- Chassis of a magnetic welding carriage; carries everything, keeps dust out.
- Datum: plate surface, midway between the wheels; x travel, y toward the seam, z up, mm.
- Axles along y at x ±78.6, z 25; bearings 30 x 9, outer faces y ±58.9. Wheels start at y ±63.
- Belly plate on z 7.5: M3 at (±101,±39), (±30,±55.3).
- Magnet, 500 N: M5 at (-49,20), (63,20), seats z 45.
- Lever shaft along x: y 28.5, z 63; 12 mm bush near x 27.
- Gearbox pin, 6 mm, 120 N along x: (-85.6,-7), z 76 to 79.5.
- Slides, z 80: M5 (-97,-26), (-79,-26); 6 mm dowels (-88,-26), (-96.5,12.5).
- Control box: M4 (-34.5,-26), (92,-26), z 80; (-30,-55.3), z 46.
- Handle block, z 55: M5 (76,7), (94,7), (86,15), (86,46).
- Ends, x ±105: M5 y ±45, z 39, but M6 at (105,45); M4 y ±44, z 16.
- Front shield: M6 x ±30, z 28.
- Bearing retainers, y ±59: M3, in x and z from each axle (-15.5,12), (15.5,-12) in front, (-15.5,-12), (15.5,12) behind.
- Wires: 14 mm hole (74,-24), z 80; 8 mm holes x ±105, y -32, z 16.
- Access: 4.5 mm holes (1,35), (20,35) to grease the lever's crank and bush; 7 mm holes x -105, y -20.6 and 0.6, z 60.4, for a key to the motor's screws.
- 1,500 a year.

So many seats at so many heights would mean milling away most of a solid block. At 1,500 a year a die pays, so I cast the body in A380 as a shell open at the bottom, with walls from 3.5 mm up as cast and a 4 mm deck. Upright faces have at least 1 degree of draft. The bearing bores are machined from the solid.

The casting is thicker only where something bears or screws in: pads at the bearings, bosses under the deck. The two magnet seats stand on bosses stiffened by crossed ribs, since each carries 250 N. A cast web holds the lever shaft's bush.

Milling finishes what must be true: the end faces, the side faces at the bearings, the slide seat and the rim. The bearing bores go right through their pads, which hold about 7 mm of each 9 mm bearing. The gearbox pin gets a slot 6.06 mm wide that runs along y. It stops the box turning and leaves it free sideways.

Left open, the two 4.5 mm grease holes and the two 7 mm key holes would let dust in, so push-in silicone plugs shut them and pull out by their heads for greasing or for the key. They are only 3 mm long under the head: the crank turns 1 mm behind the wall at the grease holes, and the gearbox stands 2 mm behind the wall at the key holes.

The lever shaft's hole beside the handle block is 13 mm, so that the 12 mm bush can pass through it. That leaves 1.5 mm all round the 10 mm shaft, which a felt ring closes, 9 x 13 and 3 mm thick. It is glued in after the bush and before the handle block, and its tight bore wipes the shaft.

CAD program (CadQuery, mm):

```python
"""Body."""

import math
import cadquery as cq

UP = (0, 0, 1)
DOWN = (0, 0, -1)
RIGHT = (1, 0, 0)
LEFT = (-1, 0, 0)
FRONT = (0, 1, 0)
SIDES = (-1, 1)
PITCH = {3: 0.5, 4: 0.7, 5: 0.8, 6: 1, 8: 1.25, 10: 1.5}  # metric coarse threads
CLEARANCE_HOLE = {3: 3.4, 4: 4.5, 5: 5.5, 6: 6.6, 8: 8.5}
DRILL_POINT = 0.3  # height of a 118 degree point, in diameters
WHEEL_D = 50
CHAIN_PITCH, CHAIN_LINKS, SPROCKET_TEETH = 4.7625, 82, 16  # ANSI No. 15 chain
AXLE_X, AXLE_Z = (CHAIN_LINKS - SPROCKET_TEETH) * CHAIN_PITCH / 4, WHEEL_D / 2
PRESS = 0.02
GROUND_CLEARANCE, BOTTOM_T = 5.5, 2
RIM_Z = GROUND_CLEARANCE + BOTTOM_T
PARTING_Z = RIM_Z - 0.5
BODY_X, BODY_Y, CAST_STOCK = 105, 59, 1  # machined ends and bearing faces, and what the casting has more
SEAT_STOCK = 0.5  # the guides' bosses are faced
WALL, DRAFT, CORE_DRAFT, BLEND = 3.5, 1, 1.5, 1
DECK_Z, DECK_T, DECK_REAR = 80, 4, -38
REAR_SHELF_Z, SHELF_Z = 46, 55
LEFT_SHELF, RIGHT_SHELF = (-58, 44), (68.5, -1.5)  # inner corners of the two front shelves
SLOPE_TOP, SLOPE_FOOT, SLOPE_LEFT = 24, 59, (-74, -60)
PILASTER_X, PILASTER_Y, END_BOSS_X, END_BOSS_Y = (57, 97.5), 52.2, 98.3, (35.5, 48.5)
RIB_X, RIB_W = 30, 11
RETAINER_SCREWS = [(-15.5, -12), (15.5, 12)]
BOTTOM_SCREWS = [(sx * x, sy * y) for x, y in ((101, 39), (RIB_X, 55.3)) for sx in SIDES for sy in SIDES]
GREASE_HOLES, GREASE_HOLE_D = [(1, 35), (20, 35)], 4.5  # square to the slope, they point at the crank's slot and its bush
SLOPE_FALL = (DECK_Z - SHELF_Z) / (SLOPE_FOOT - SLOPE_TOP)
OUT_OF_SLOPE = (0, SLOPE_FALL, 1)
END_PANELS, END_PANEL_W, END_PANEL_DEEP, KEY_HOLE_D = (-30, -19.5, -9), 7.5, 1.2, 7  # between the right end's ribs; key holes in the left end
SHELF_SCREW = (-RIB_X, -55.3)  # holds the rear of the control box
WIRE_HOLE, WIRE_HOLE_D, LEAD_HOLE_D = (74, -24), 14, 8
TRAVEL_GEAR = dict(module=1.25, starts=2, worm_d=22, teeth=22)
WORM_Y = -10
CEILING_Z, DECK_BOSS = DECK_Z - DECK_T, 6
MOTOR_PCD = 30
TORQUE_PIN = 6
TORQUE_PIN_AT = (-7, 3)
MAGNET_AT = (7, 20)
GUIDE_X = 56
GUIDE_SEAT = 45
GUIDE_FLANGE_D = 13
GUIDE_SPOT_FACE = 14
BLOCK_X = (70, 103)
BLOCK_SCREWS = [(76, 7), (94, 7), (86, 15), (86, 46)]
PIVOT_Y = 28.5
PIVOT_Z = 63
WEB_X = (24, 31)
WEB_WALL = 4
SHAFT_HOLE_D = 13
LEVER_SHAFT_D = 10
HANDLE_X = 86
LIMIT_Y = -32
LIMIT_Z = 16
LIMIT_SCREW_Y = 44
ARM_Z = 39
ARM_SCREW_Y = 45
SHIELD_SCREW_Z = 28
CASE_X = (-43.5, 109.5)
CASE_SCREWS = [(CASE_X[0] + 9, -26), (CASE_X[1] - 17.5, -26)]
EXTENSION_SCREWS = [(-97, -26), (-79, -26)]
EXTENSION_DOWELS = [(-88, -26), (-96.5, 12.5)]
EXTENSION_DOWEL_D = 6


def polar(radius, degrees):
    return radius * math.cos(math.radians(degrees)), radius * math.sin(math.radians(degrees))


def between(x, y, radius=0):
    """A rectangular sketch between two x and two y, with rounded corners."""
    (x0, x1), (y0, y1) = sorted(x), sorted(y)
    sketch = cq.Sketch().push([((x0 + x1) / 2, (y0 + y1) / 2)]).rect(x1 - x0, y1 - y0).reset()
    return sketch.vertices().fillet(radius).reset() if radius else sketch


def block(x, y, z):
    """A box between two x, two y and two z."""
    (x0, x1), (y0, y1), (z0, z1) = sorted(x), sorted(y), sorted(z)
    return cq.Workplane(origin=(x0, y0, z0)).box(x1 - x0, y1 - y0, z1 - z0, centered=False)


def drafted(sketch, z0, z1, degrees, blend=0):
    """A solid that narrows from z0 to z1; with a negative angle it widens. The edges of its narrow end are blended."""
    solid = cq.Workplane(origin=(0, 0, z0)).placeSketch(sketch).extrude(z1 - z0, taper=degrees)
    if blend:
        solid = solid.faces(">Z" if degrees > 0 else "<Z").edges().fillet(blend)
    return solid


def sink(body, points, out, profile):
    """Cuts holes, drawn as (radius, z) points; out is the way that their mouths face."""
    outline = [(0, 0), *profile]
    if profile[-1][0]:
        outline.append((0, profile[-1][1]))
    tool = cq.Workplane("XZ").polyline(outline).close().revolve(360, (0, 0), (0, 1)).val()
    for p in points:
        body = body.cut(cq.Workplane(obj=tool.moved(cq.Plane(origin=p, normal=out).location)))
    return body


def bored(body, points, out, d, depth, lead=0):
    """Holes with a flat end."""
    mouth = [(d / 2 + lead, 0), (d / 2, -lead)] if lead else [(d / 2, 0)]
    return sink(body, points, out, mouth + [(d / 2, -depth)])


def tapped(body, points, out, size, depth):
    """Blind threads, drilled two pitches deeper."""
    core, end = round(size - PITCH[size], 2), depth + 2 * PITCH[size]
    return sink(body, points, out, [(size / 2, 0), (size / 2, -depth), (core / 2, -depth), (core / 2, -end), (0, -end - DRILL_POINT * core)])


def lead_angle(gear):
    return math.degrees(math.asin(gear["starts"] * gear["module"] / gear["worm_d"]))


def axial_pitch(gear):
    return math.pi * gear["module"] / math.cos(math.radians(lead_angle(gear)))


def wheel_r(gear):
    return gear["teeth"] * axial_pitch(gear) / math.pi / 2


def centre_distance(gear):
    return wheel_r(gear) + gear["worm_d"] / 2


WORM_Z = AXLE_Z + centre_distance(TRAVEL_GEAR)


def body_steps(inset):
    """What the die takes off the plain block: the shelves and the slope, moved in by inset."""
    far, top = 140, DECK_Z + 1
    steps = [
        drafted(between((-far, far), (-far, DECK_REAR + inset), 3), REAR_SHELF_Z - inset, top, -CORE_DRAFT, BLEND),
        drafted(between((RIGHT_SHELF[0] - inset, far), (RIGHT_SHELF[1] - inset, far), 3 + inset), SHELF_Z - inset, top, -CORE_DRAFT, BLEND),
        drafted(between((-far, LEFT_SHELF[0] + inset), (LEFT_SHELF[1] - inset, far), 3 + inset), SHELF_Z - inset, top, -CORE_DRAFT, BLEND),
    ]
    run, drop = (SLOPE_FOOT - SLOPE_TOP) / (DECK_Z - SHELF_Z), 1.23 * inset
    sections = [
        between((x - inset / 2, HANDLE_X), (SLOPE_TOP + run * (DECK_Z - z), far)).moved(cq.Location((0, 0, z - drop)))
        for z, x in ((SHELF_Z - 2, SLOPE_LEFT[1]), (DECK_Z + 4, SLOPE_LEFT[0]))
    ]
    return steps + [cq.Workplane().placeSketch(*sections).loft()]


GUIDES = [(MAGNET_AT[0] + s * GUIDE_X, MAGNET_AT[1]) for s in SIDES]


def body_outside():
    x, y = BODY_X + CAST_STOCK, BODY_Y + CAST_STOCK
    outside = drafted(between((-x, x), (-y, y), 3), PARTING_Z, DECK_Z, DRAFT, BLEND)
    for step in body_steps(0):
        outside = outside.cut(step)
    for y in END_PANELS:
        panel = between((BODY_X - END_PANEL_DEEP, 120), (y - END_PANEL_W / 2, y + END_PANEL_W / 2), 1.5)
        outside = outside.cut(drafted(panel, SHELF_Z, DECK_Z + 1, -DRAFT, BLEND))
    return outside


def body_room():
    """The drive cavity."""
    x, y, far = BODY_X - WALL, BODY_Y + CAST_STOCK - WALL, 140
    room = drafted(between((-x, x), (-y, y), 3), PARTING_Z, CEILING_Z, CORE_DRAFT, BLEND)
    for step in body_steps(WALL):
        room = room.cut(step)
    for sx in SIDES:
        for sy in SIDES:
            for xs, ys in ((PILASTER_X, (PILASTER_Y, far)), ((RIB_X - RIB_W / 2, RIB_X + RIB_W / 2), (PILASTER_Y, far)), ((END_BOSS_X, far), END_BOSS_Y)):
                pad = between([sx * v for v in xs], [sy * v for v in ys], 2)  # the wall is thicker at bearings and threads
                room = room.cut(drafted(pad, PARTING_Z, CEILING_Z, -CORE_DRAFT))
    for x, y in CASE_SCREWS + EXTENSION_SCREWS + EXTENSION_DOWELS:
        boss = cq.Solid.makeCone(5, 5.4, DECK_BOSS)  # bosses under the deck's screws and dowels
        room = room.cut(cq.Workplane(obj=boss).translate((x, y, CEILING_Z - DECK_BOSS)))
    guide_z = GUIDE_SEAT - SEAT_STOCK
    boss = cq.Workplane(obj=cq.Solid.makeCone(4.2, 4.8, CEILING_Z - guide_z))  # bosses of the magnet's guides
    rib = cq.Workplane().slot2D(GUIDE_FLANGE_D, WALL).extrude(CEILING_Z - guide_z, taper=-DRAFT)
    for x, y in GUIDES:
        room = room.cut(boss.translate((x, y, guide_z)))
        for a in (45, 135):
            room = room.cut(rib.rotate((0, 0, 0), (0, 0, 1), a).translate((x, y, guide_z)))  # crossed ribs stiffen them and widen their seats
    reach = LEVER_SHAFT_D / 2 + 1 + WEB_WALL
    return room.cut(drafted(between(WEB_X, (PIVOT_Y - reach, far), 2), PIVOT_Z - reach, CEILING_Z, -CORE_DRAFT, BLEND))


END_FACE_TOP, SIDE_FACE_TOP = 52, 43
MOTOR_HOLES = [polar(MOTOR_PCD / 2, a) for a in (45, 135, 225, 315)]


def make_body():
    body = body_outside().cut(body_room())
    body = body.cut(block((-120, 120), (-80, 80), (0, RIM_Z)))
    for s in SIDES:
        body = body.cut(block((s * BODY_X, s * 120), (-70, 70), (0, END_FACE_TOP)))  # seats of arms and switches
        body = body.cut(block((-120, 120), (s * BODY_Y, s * 70), (0, SIDE_FACE_TOP)))  # seats of retaining plates
        body = bored(body, [(sx * AXLE_X, s * BODY_Y, AXLE_Z) for sx in SIDES], (0, s, 0), 30, 11, 0.5)  # 6200 bearings
        body = bored(body, [(sx * AXLE_X + x, s * BODY_Y, AXLE_Z - s * z) for sx in SIDES for x, z in RETAINER_SCREWS], (0, s, 0), 3, 10)
        body = bored(body, [(s * BODY_X, k * LIMIT_SCREW_Y, LIMIT_Z) for k in SIDES], (s, 0, 0), 4, 12)
        body = bored(body, [(s * BODY_X, LIMIT_Y, LIMIT_Z)], (s, 0, 0), LEAD_HOLE_D, 8)  # the switch's leads
        for k in SIDES:
            body = bored(body, [(s * BODY_X, k * ARM_SCREW_Y, ARM_Z)], (s, 0, 0), 6 if s == k == 1 else 5, 12)
    body = bored(body, [(s * RIB_X, BODY_Y, SHIELD_SCREW_Z) for s in SIDES], FRONT, 6, 11)
    body = tapped(body, [(x, y, RIM_Z) for x, y in BOTTOM_SCREWS], DOWN, 3, 8)
    body = bored(body, [(x, y, DECK_Z) for x, y in EXTENSION_SCREWS], UP, 5, DECK_T + DECK_BOSS)
    body = bored(body, [(x, y, DECK_Z) for x, y in EXTENSION_DOWELS], UP, EXTENSION_DOWEL_D - PRESS, DECK_T + DECK_BOSS)
    torque_slot = (
        cq.Workplane(origin=(TORQUE_PIN_AT[0] - AXLE_X, TORQUE_PIN_AT[1] + WORM_Y, CEILING_Z - 1))
        .slot2D(3 + TORQUE_PIN + 0.06, TORQUE_PIN + 0.06, 90)
        .extrude(DECK_T + 1)
    )
    body = body.cut(torque_slot)
    body = bored(body, [(-BODY_X - CAST_STOCK, WORM_Y + y, WORM_Z + z) for y, z in MOTOR_HOLES if z > 0], LEFT, KEY_HOLE_D, 8)  # shut by plugs, 3 long
    body = bored(body, [(x, y, SHELF_Z) for x, y in BLOCK_SCREWS], UP, CLEARANCE_HOLE[5], WALL)
    body = bored(body, [(x, y, DECK_Z) for x, y in CASE_SCREWS], UP, 4, DECK_T + DECK_BOSS)
    body = bored(body, [(*WIRE_HOLE, DECK_Z)], UP, WIRE_HOLE_D, DECK_T, 0.5)
    body = tapped(body, [(*SHELF_SCREW, REAR_SHELF_Z)], UP, 4, 8)
    body = bored(body, [(x, y, DECK_Z - SLOPE_FALL * (y - SLOPE_TOP)) for x, y in GREASE_HOLES], OUT_OF_SLOPE, GREASE_HOLE_D, WALL + 1)  # shut by plugs, 3 long
    body = bored(body, [(x, y, GUIDE_SEAT - SEAT_STOCK) for x, y in GUIDES], DOWN, GUIDE_SPOT_FACE, SEAT_STOCK)
    body = tapped(body, [(x, y, GUIDE_SEAT) for x, y in GUIDES], DOWN, 5, 11)
    body = bored(body, [(BLOCK_X[0], PIVOT_Y, PIVOT_Z)], RIGHT, SHAFT_HOLE_D, BLOCK_X[0] - GUIDES[1][0] + 8)  # the bush passes here, then a felt ring 9 x 13 x 3 is glued in
    return bored(body, [(WEB_X[1] + 1, PIVOT_Y, PIVOT_Z)], RIGHT, 12, WEB_X[1] - WEB_X[0] + 2)  # wrapped bush 10 x 12


result = make_body()
```
